- Keeps an aluminium piston from touching the hard-anodised bore of an air cylinder.
- Bore: 40 mm, honed, greased.
- Seat on the piston: two ledges 36 mm across, with a 35 mm ring magnet between them. The groove is 6.6 mm wide, between lands of 39.3 mm.
- The piston comes apart at the groove's middle, so the ring needn't stretch over a land.
- It slides 81 mm per stroke at up to 0.5 m/s. Side load is little more than the piston's own weight, as outside guides carry the payload.
- It must not jam when it warms by 40 degrees.
- Its field of work includes a magnetic switch outside the bore.
- 500 a year.

With so light a side load, a plain acetal ring is enough. It slides on greased anodising without scoring it and doesn't disturb the magnet's field. I turn it from rod.

The outside is 39.9 mm, so it runs with 0.05 mm of clearance all round. The metal lands stay at least 0.3 mm off the bore when the ring touches. The 36 mm bore sits on both ledges and bridges the magnet. At 6.4 mm wide, the ring has 0.2 mm of end play in its groove.

A 1.5 mm slit takes up the growth with heat. Around a 38 mm mean diameter, 40 degrees add about 0.5 mm of length, which would tighten a closed ring in the bore. Broken edges keep it from scraping grease off the wall.

The part in CadQuery (millimetres):

```python
"""Wear ring."""

import cadquery as cq

BORE = 40
EDGE = 0.3  # broken edge
PLAY = 0.05  # running and slip fits, off the shaft
BAND_SEAT_D = 36
BAND_W, BAND_SLIT = 6.4, 1.5
ON_BASE = (True, True, False)

slit = (
    cq.Workplane("XY", origin=(0, BORE / 2, 0))
    .box(BAND_SLIT, BORE / 2, BAND_W, centered=ON_BASE)
)

ring = (
    cq.Workplane("XY")
    .cylinder(BAND_W, (BORE - 2 * PLAY) / 2, centered=ON_BASE)
    .edges("%CIRCLE")
    .chamfer(EDGE)
    .faces(">Z")
    .workplane()
    .hole(BAND_SEAT_D)
    .cut(slit)
)

result = ring
```
